- The fixed part of a drone's outrunner motor: it carries the stator and both shaft bearings.
- Datum: the mounting face, z = 0, on the rotor's axis.
- Bearings 12 × 28 × 8 mm at z 6.5 to 14.5 and 24.5 to 32.5. The lower one slides, and a spring on the lid's ring presses it up; the upper one takes the rotor's lift.
- The lid below has a centring ring, 27.94 mm across, up to z = 5.5, and M4 screws at (±26, ±17).
- Stator: 34 mm bore, z 14.5 to 30.5, bonded on. Its windings reach down to z = 11 between radii 32 and 44.
- Three-pole plug, 21 × 8.5 mm, passes through at x = −27.
- The rotating bell, 104 mm across, starts at z = 11.5; its roof is at z = 36.5.
- Peak 9.5 N m and 209 N lift.
- Cooling air must get in. Spray mist. 1,600 a year.

Bearings and stator must be concentric, so the base is turned from 6061-T6, with both seats bored on one axis. Slots, plug opening and threads are milled afterwards.

A central tower carries everything. Its 28.02 mm bore is open from below and runs through to a lip above the upper bearing, which takes the 209 N lift. The same bore centres the motor on the lid's ring.

Outside, the tower steps from 38 to 33.96 mm at z = 14.5, so the stator sits on a shoulder. The wall there is about 3 mm. The bond sees 9,500 / (17 × 1,709) = 0.33 MPa at peak torque.

The floor is 7 mm thick, ten turns of thread in each M4 hole, and stays 4 mm below the windings. Toward the rim, 36 radial slots let air in. The rim ends at z = 10.5, 1 mm below the bell.

The model, in build123d:

```python
"""Motor base. Z counts from the arm tube's axis: the mounting face, the brief's z = 0, lies at z = 45.5 here."""

import math
from collections import namedtuple
from build123d import *

def sin(angle):
    return math.sin(math.radians(angle))


def tan(angle):
    return math.tan(math.radians(angle))


DOWN = (0, 0, -1)
BOTH = (1, -1)
Bore = namedtuple("Bore", "at along d depth tap tap_depth ream sink", defaults=(0, 0, False, 0))
PITCH = {3: 0.5, 4: 0.7, 5: 0.8, 6: 1, 10: 1.5, 12: 1.5}


def tapped(at, along, size, depth, through=False):
    """A tapped hole; a blind one is drilled three pitches deeper than its thread."""
    return Bore(tuple(at), tuple(along), size - PITCH[size], depth + 3 * PITCH[size] * (not through), size, depth)


def rounded(points):
    """The face inside corners (x, y) or (x, y, radius)."""
    if sum(a[0] * b[1] - a[1] * b[0] for a, b in zip(points, [*points[1:], points[0]])) < 0:
        points = points[::-1]
    corners, turns, edges = [Vector(p[0], p[1]) for p in points], [], []
    for k, corner in enumerate(corners):
        radius = points[k][2] if len(points[k]) > 2 else 0
        back, on = (corners[k - 1] - corner).normalized(), (corners[(k + 1) % len(corners)] - corner).normalized()
        half = back.get_angle(on) / 2
        reach = radius / tan(half)
        turns.append((corner + back * reach, corner + (back + on).normalized() * (radius / sin(half) - radius), corner + on * reach) if radius else (corner,))
    for this, following in zip(turns, turns[1:] + turns[:1]):
        if len(this) > 1:
            edges.append(Edge.make_three_point_arc(*this))
        if (this[-1] - following[0]).length > 1e-5:
            edges.append(Edge.make_line(this[-1], following[0]))
    return Face(Wire(edges))


def sketch(points, plane=Plane.XY, inset=0):
    with BuildSketch(plane) as drawn:
        add(rounded(points))
        if inset:
            offset(amount=-inset, kind=Kind.INTERSECTION)
    return drawn.sketch


def turn(profile, mode=Mode.ADD):
    """Revolves a (radius, z) profile about Z."""
    revolve(sketch(profile, Plane.XZ), Axis.Z, mode=mode)


def rod(at, way, d, length, mode=Mode.ADD, end_d=None):
    """A round boss or hole from that place; with end_d it is tapered."""
    plane = Plane(Vector(at), z_dir=Vector(way))
    add(Solid.make_cone(d / 2, end_d / 2, length, plane) if end_d else Solid.make_cylinder(d / 2, length, plane), mode=mode)


def drill(bores):
    for b in bores:
        rod(b.at, b.along, b.d, b.depth, Mode.SUBTRACT)
        if b.tap:
            rod(b.at, b.along, b.tap, b.tap_depth, Mode.SUBTRACT)
        if b.sink:
            rod(b.at, b.along, b.sink, (b.sink - b.d) / 2, Mode.SUBTRACT, b.d)


HOUSING_Z = (20, 41.5)
LID_T = 4
BEARING_D = 28
BEARING_T = 8
BASE_Z, BEARINGS_Z = HOUSING_Z[1] + LID_T, (52, 70)
BASE_SCREWS = [(s * 26, t * 17) for s in BOTH for t in BOTH]
PHASE_X = -27
PHASE_PLUG = (21, 8.5)
BASE_PLUG_PLAY = 0.1


def phase_outline(z, play=0):
    with BuildSketch(Plane.XY.offset(z)) as outline:
        with Locations((PHASE_X, 0)):
            SlotOverall(*(v + 2 * play for v in PHASE_PLUG), rotation=90)
    return outline.sketch


MOTOR_D, BASE_RIM, BASE_FLOOR, TOWER_TOP = 104, 56, 52.5, 80
STATOR_Z, STATOR_SEAT = (60, 76), 17
BASE_OUTSIDE = [(40, BASE_Z), (MOTOR_D / 2, 53), (MOTOR_D / 2, BASE_RIM)]
TOWER = [(19, BASE_RIM), (19, STATOR_Z[0]), (STATOR_SEAT - 0.02, STATOR_Z[0]), (STATOR_SEAT - 0.02, TOWER_TOP - 0.5), (STATOR_SEAT - 0.52, TOWER_TOP)]
BEARING_SEAT = BEARING_D / 2 + 0.01  # G7
BASE_INSIDE = [(12.5, TOWER_TOP), (12.5, BEARINGS_Z[1] + BEARING_T), (BEARING_SEAT, BEARINGS_Z[1] + BEARING_T), (BEARING_SEAT, BASE_Z + 0.5),
    (BEARING_SEAT + 0.5, BASE_Z)]
BASE_WELL, BASE_VENTS, BASE_VENT = 49.5, 36, (42, 47, 4)  # vent slots: radii of the centres of their round ends, and width
BASE_BORES = [tapped((x, y, BASE_FLOOR), DOWN, 4, BASE_FLOOR - BASE_Z, through=True) for x, y in BASE_SCREWS]

with BuildPart() as base:
    turn([*BASE_OUTSIDE, (BASE_WELL, BASE_RIM), (BASE_WELL, BASE_FLOOR), (TOWER[0][0], BASE_FLOOR), *TOWER[1:], *BASE_INSIDE])
    with BuildSketch(Plane.XY.offset(BASE_Z)):
        with PolarLocations((BASE_VENT[0] + BASE_VENT[1]) / 2, BASE_VENTS):
            SlotCenterToCenter(BASE_VENT[1] - BASE_VENT[0], BASE_VENT[2])
    extrude(amount=BASE_FLOOR - BASE_Z, mode=Mode.SUBTRACT)
    extrude(phase_outline(BASE_Z, BASE_PLUG_PLAY), BASE_FLOOR - BASE_Z, mode=Mode.SUBTRACT)
    drill(BASE_BORES)

result = base.part
```
